A Ø24 mm opening in the front of a robot's elbow casting lets a fitter draw leads through, and between repairs it must be shut against weld spatter. From the opening's centre, seen from the front with x across and y up, M4 threads lie at (-22, 7), (-22, -20) and (32, 9) mm in a flat machined face. That face ends under a barrel 16 mm above the centre, and its lower edge starts 32 mm below the centre and rises at about 38° towards positive x. No load falls on the cover beyond a knock, and 500 are wanted each year.

Three screws in an odd triangle and a sloping casting edge set the outline: straight along the top, square at the screw pair, then cut off at 37° beside the casting's own edge. It measures about 86 x 45 mm. Under the barrel the plate can overlap the opening by only 3 mm; everywhere else it has 12 mm or more.

I laser-cut it from 3 mm 5052 aluminium and powder-coat it. At that thickness it stays flat between screws up to 61 mm apart without a bent rim, so it needs no forming. It rests metal on metal. That keeps spatter out but doesn't seal against water, which nobody asks for. The holes are 4.5 mm, and rounded corners spare the fitter's hands.

The model, in CadQuery:

```python
"""Elbow front cover, seen from the front, with x across and y up. The opening's centre lies at (12, 4), and the face at z = 0 rests on the casting."""

import cadquery as cq

CLEARANCE = {2.5: 2.9, 3: 3.4, 4: 4.5, 5: 5.5, 6: 6.6, 8: 9, 12: 14}

FRONT_COVER_SPOTS = [(-10, 11), (-10, -16), (44, 13)]
PLATE_THICK = 3
FRONT_COVER = [(72, 19, 2), (-18, 19, 3), (-18, -26, 3), (12, -26, 5)]

part = cq.Workplane("XY").polyline([(u, v) for u, v, r in FRONT_COVER]).close().extrude(PLATE_THICK)
for u, v, r in FRONT_COVER:
    part = part.edges(cq.selectors.NearestToPointSelector((u, v, PLATE_THICK / 2))).fillet(r)

result = (
    part.faces(">Z")
    .workplane(origin=(0, 0, 0))
    .pushPoints(FRONT_COVER_SPOTS)
    .hole(CLEARANCE[4])
)
```
